Design the piston of a double-acting cylinder with a 20 mm bore. It carries several bought pieces, and the rod clamps the stack.

From the piston's rear face going forward: a two-way nitrile seal, 20 × 14 × 2.1; then a ring magnet, 19 × 12 × 4; then a disc with a 12 mm recess, 1.5 mm deep, which closes the stack and has its own guide band. The rod's M5 stud reaches 9.2 mm into the piston from the front. On the rear sits a snap-on polyurethane bumper, 16 mm across and 3.5 mm thick, with an 8.5 mm neck hole and a 10.4 mm pocket 2 mm deep. If the bumper gives more than 0.5 mm, metal should stop the piston.

Air is 0.7 MPa at most, 220 N. No air may leak along the rod's thread. The piston must be held while the rod is tightened. Quantity: 5,000 a year.

The magnet must work switches outside the cylinder, so the piston is non-magnetic: aluminium 6061-T6, turned from bar.

The rim is 19.7 mm across and never guides; the band on the disc does that. It is 7.4 mm long, with a seal groove 14 mm in diameter and 2.5 mm wide. An 11.9 mm hub runs on through the magnet and 1.5 mm into the disc. It leaves the magnet 0.1 mm of end play, so the clamping force passes from disc to hub and doesn't crush the brittle ring.

The M5 hole is blind, which closes the leak path without sealant. It has 9.5 mm of full thread for the 9.2 mm stud.

On the rear a 10 mm knob with an 8.5 mm neck takes the bumper. It is 3 mm long, so it touches after 0.5 mm of squeeze. Two flats, 8 mm across, hold the piston in a nest while the rod is screwed in.

The part in CadQuery (millimetres):

```python
"""Piston."""

from math import radians, tan
import cadquery as cq

M5, M5_PITCH, M5_CORE = 5, 0.8, 4.2
DRILL_POINT = 140
TAP_LEAD, TAP_ROOM = 1.5, 1.5  # pitches: the lead of a bottoming tap (form E) beyond the full thread, and the drilled hole beyond its tip
LEAD_IN = 0.3
PISTON_D, PISTON_L = 19.7, 7.4
SEAL_AT, SEAL_GROOVE_W, SEAL_GROOVE_D = 2.5, 2.5, 14
MAGNET_BORE = 12
MAGNET_L = 4
MAGNET_PLAY = 0.1
HOLDER_SEAT = 1.5
PISTON_THREAD = 9.5  # blind, so that no air passes along the rod's thread
KNOB_D, KNOB_L, KNOB_NECK_D, KNOB_NECK_L = 10, 3, 8.5, 1.5  # the bumper snaps over it; it meets the cylinder's rear cap at 0.5 of squeeze
SPANNER_AF = 8  # flats on the knob and its neck
PISTON_HUB_L = PISTON_L + MAGNET_L + MAGNET_PLAY + HOLDER_SEAT


def half_section(steps, plane="XZ"):
    """Half the section of a round shape, from its (diameter, height) corners."""
    return cq.Workplane(plane).polyline([(d / 2, h) for d, h in steps]).close()


def round_shape(steps):
    """A round cutter or ring about z."""
    return half_section(steps).revolve(360, (0, 0, 0), (0, 1, 0))


def point_length(d):
    return d / 2 / tan(radians(DRILL_POINT / 2))


def groove(surface, d, at, width):
    return [(surface, at), (d, at), (d, at + width), (surface, at + width)]


def tap_depth(thread, pitch):
    """How deep the tap's tip goes to leave so much full thread."""
    return thread + TAP_LEAD * pitch


def drill_depth(thread, pitch):
    return tap_depth(thread, pitch) + TAP_ROOM * pitch


def tapped_hole(d, pitch, core, mouth, thread, flat=False):
    """Countersink, full thread, the tap's lead, and the tap drill with a pointed or flat end, from z = 0 down."""
    tap, drill = tap_depth(thread, pitch), drill_depth(thread, pitch)
    point = 0 if flat else point_length(core)
    return round_shape([(0, 0), (mouth, 0), (d, (d - mouth) / 2), (d, -tap), (core, -tap), (core, -drill), (0, -drill - point)])


def beside_flats(across, d):
    """What two spanner flats take off a round of diameter d."""
    return cq.Workplane("XY").rarray(across + d, 1, 2, 1).rect(d, d)


hub = MAGNET_BORE - MAGNET_PLAY
rod_thread = tapped_hole(M5, M5_PITCH, M5_CORE, M5 + 2 * LEAD_IN, PISTON_THREAD)
piston = (
    round_shape([
        (0, -KNOB_L), (KNOB_D - 2 * LEAD_IN, -KNOB_L), (KNOB_D, LEAD_IN - KNOB_L), (KNOB_D, -KNOB_NECK_L), (KNOB_NECK_D, -KNOB_NECK_L),
        (KNOB_NECK_D, 0), (PISTON_D - 2 * LEAD_IN, 0), (PISTON_D, LEAD_IN), *groove(PISTON_D, SEAL_GROOVE_D, SEAL_AT, SEAL_GROOVE_W),
        (PISTON_D, PISTON_L - LEAD_IN), (PISTON_D - 2 * LEAD_IN, PISTON_L),
        (hub, PISTON_L), (hub, PISTON_HUB_L - LEAD_IN), (hub - 2 * LEAD_IN, PISTON_HUB_L), (0, PISTON_HUB_L)])
    .cut(rod_thread.translate((0, 0, PISTON_HUB_L)))
    .cut(beside_flats(SPANNER_AF, KNOB_D).extrude(-KNOB_L))
)

result = piston
```
